Spatter and grinding dust must stay out of the tipping joint that protects a welding torch, and this cover closes the gap round it. Measured forward from the joint housing's 72 mm front shoulder, the housing has a neck 60 in diameter and 8 long, which ends in a bead of 60.8. The torch's insulating sleeve, 36 in diameter, passes through the middle and stays cylindrical to 91. In a knock the torch tips 5° in any direction about a point 2 ahead of the shoulder, and the cover must follow without tools or clamps. Fitters pull it off to reach the torch. The yearly quantity is 1,200.

Chloroprene rubber stretches over both ends, follows the tilt and stands sparks better than natural rubber. It is moulded in one piece, 88 long.

Both ends hold by stretch. The wide end's bore is 57 on the 60 neck and the narrow end's is 34.2 on the 36 sleeve, each 5% under size, and the housing's bead keeps the wide end from creeping off. No clamps are needed, and it peels off by hand.

A 5° tip moves the narrow end by 86 × tan 5° = 7.5 mm. The body steps down from 69 to 40, and beyond the gripping ends the wall thins to about 2.2 just ahead of a step, where it bends. Three round ribs ring the outside. The inside narrows from the wide end to the narrow one, so a plain core draws out of the wide end of the mould.

The part in CadQuery (millimetres):

```python
"""Sensor boot. z points forward along the torch, and the housing's front shoulder lies at z = 142."""

import cadquery as cq

LEAD_IN = 0.5
NIP = 0.2  # each rib runs this far past its step
STRETCH = 0.95  # a rubber sleeve's bore against its seat
# points (diameter, z) along the turned steps
OUTSIDE = (
    (69, 142), (68, 157),
    (63, 157), (62, 168),
    (54, 168), (53, 181),
    (50, 181), (49, 201), (41, 209), (40, 230),
)
INSIDE = (
    (60 * STRETCH + 2 * LEAD_IN, 142), (60 * STRETCH, 142 + LEAD_IN),
    (60 * STRETCH, 150), (45, 178), (44, 199), (37, 207), (36 * STRETCH, 224),
    (36 * STRETCH, 230 - LEAD_IN), (36 * STRETCH + 2 * LEAD_IN, 230),
)
BOOT_BEAD, BOOT_BEAD_H = 4.5, 1.8  # radius of the round rib just behind each of the first three steps, and how far it stands out


def turned(points):
    """Solid of revolution about z under a line of (diameter, z) points."""
    line = [(0, points[0][1])] + [(d / 2, z) for d, z in points] + [(0, points[-1][1])]
    return cq.Workplane("XZ").polyline(line).close().revolve(360, (0, 0, 0), (0, 1, 0))


boot = turned(OUTSIDE)
for d, end in OUTSIDE[1:6:2]:
    rib = cq.Solid.makeTorus(
        d / 2 + BOOT_BEAD_H - BOOT_BEAD,
        BOOT_BEAD,
        cq.Vector(0, 0, end - BOOT_BEAD + NIP),
        cq.Vector(0, 0, 1),
    )
    boot = boot.union(cq.Workplane(obj=rib))

result = boot.cut(turned(INSIDE))
```
